The front cover of a soft-serve barrel is also its outlet valve's body. Staff take it off by hand, wash it in warm water and must see that it is clean. Datum: barrel axis and sealing face. The barrel's bore is 96 mm; four M8 studs stand at 123 x 87. The outlet drops vertically 30 in front of the face. A 25.8 piston slides there, its foot 61 below the axis when shut and 30 higher when open, with O-rings that stand out to about 26.8, lying 8 and 52 above its foot. Below, a 48 x 36 nozzle plate takes two M3 screws at ±18.5. A 14 x 8 bush for the beater sits on the axis. A safety switch 70 above the axis needs a 6 x 3 magnet within 10, 40 to the right and 9 in front. Pressure 0.5 bar; 300 a year.

Being able to see inside settles the material: clear acrylic, milled from a block and polished. At 300 a year a mould isn't worth it.

An 18 mm plate, 162 x 124, carries the stud holes. A pilot of 95.8 centres it in the bore, and a groove 2.3 deep squeezes a 3 mm O-ring round it. An upright barrel 48 wide holds the 26 mm piston bore, with 11 of wall at the sides and 9 in front, 1.6 less round the port.

The 16 mm port enters 36 below the axis, between the O-rings when shut. The lower ring must pass it, and a sharp edge would cut it. So the bore widens there by 1.6 on 8° ramps, and the ring runs free at the port's edge. A taper at the top lets the piston in.

The bush has a press seat, the nozzle screws get holes for inserts, and the magnet's pocket is in the top edge, 8 below the switch.

CAD program (CadQuery, mm):

```python
"""Head. About the soft-serve barrel's axis, from the sealing face; its pilot centres it in that barrel's bore."""

import math
import cadquery as cq

BOTH = (-1, 1)
CLEAR = {3: 3.4, 4: 4.5, 5: 5.5, 6: 6.6, 8: 9, 10: 11}  # clearance holes, by screw
CUP_Y = -312
CYLINDER_BORE = 96
HEAD_Y = -282
HEAD_SWITCH_AT = (40, -262)
HEAD_MAGNET_Y = -9
HEAD, HEAD_T, BARREL_W, BARREL_FRONT, HEAD_STUDS = (162, 124), 18, 48, -334, (123, 87)
PISTON_BORE = 26
PORT_Z = -36
PORT_D = 16
NOZZLE_SCREW_X = 18.5
PILOT_D = CYLINDER_BORE - 0.2
PILOT_L = 4

HEAD_GROOVE = (104, 111.6, 2.3)  # for an O-ring 104 x 3
NOSE_SEAT, BARREL_R, INSERT = 13.94, 12, (4, 6)  # hole and length of an M3 insert
RELIEF, RELIEF_RAMP, LEAD_IN = 1.6, 8, 1  # the bore widens by ramps round the port, so that the lower O-ring passes it free

(w, h), nozzle = HEAD, CUP_Y - HEAD_Y

plate = cq.Workplane("XZ").rect(w, h).extrude(HEAD_T).edges("|Y").fillet(16)
barrel = (
    cq.Workplane("XZ")
    .rect(BARREL_W, h)
    .extrude(HEAD_Y - BARREL_FRONT)
    .edges("|Z and <Y")
    .fillet(BARREL_R)
)
pilot = cq.Workplane("XZ").circle(PILOT_D / 2).extrude(-PILOT_L).faces(">Y").edges().chamfer(1)

bore_r = PISTON_BORE / 2
relief_l = RELIEF / math.tan(math.radians(RELIEF_RAMP))
lead_in_l = LEAD_IN / math.tan(math.radians(30))
bore = (
    cq.Workplane("XZ", origin=(0, nozzle, 0))
    .polyline([
        (0, -h / 2),
        (bore_r, -h / 2),
        (bore_r, PORT_Z - relief_l),
        (bore_r + RELIEF, PORT_Z),
        (bore_r, PORT_Z + relief_l),
        (bore_r, h / 2 - lead_in_l),
        (bore_r + LEAD_IN, h / 2),
        (0, h / 2),
    ])
    .close()
    .revolve(360, (0, 0), (0, 1))
)

studs = cq.Workplane("XZ").rarray(*HEAD_STUDS, 2, 2).circle(CLEAR[8] / 2).extrude(HEAD_T)
port = cq.Workplane("XZ", origin=(0, PILOT_L, PORT_Z)).circle(PORT_D / 2).extrude(PILOT_L - nozzle - 7)
nose_seat = cq.Workplane("XZ", origin=(0, PILOT_L, 0)).circle(NOSE_SEAT / 2).extrude(8)
inserts = (
    cq.Workplane("XY", origin=(0, nozzle, -h / 2))
    .pushPoints([(s * NOZZLE_SCREW_X, 0) for s in BOTH])
    .circle(INSERT[0] / 2)
    .extrude(INSERT[1] + 2)
)
magnet = cq.Workplane("XY", origin=(HEAD_SWITCH_AT[0], HEAD_MAGNET_Y, h / 2)).circle(6.1 / 2).extrude(-3)
groove = (
    cq.Workplane("XZ")
    .circle(HEAD_GROOVE[1] / 2)
    .circle(HEAD_GROOVE[0] / 2)
    .extrude(HEAD_GROOVE[2])
)

result = (
    plate.union(barrel)
    .union(pilot)
    .cut(bore)
    .cut(studs)
    .cut(port)
    .cut(nose_seat)
    .cut(inserts)
    .cut(magnet)
    .cut(groove)
)
```
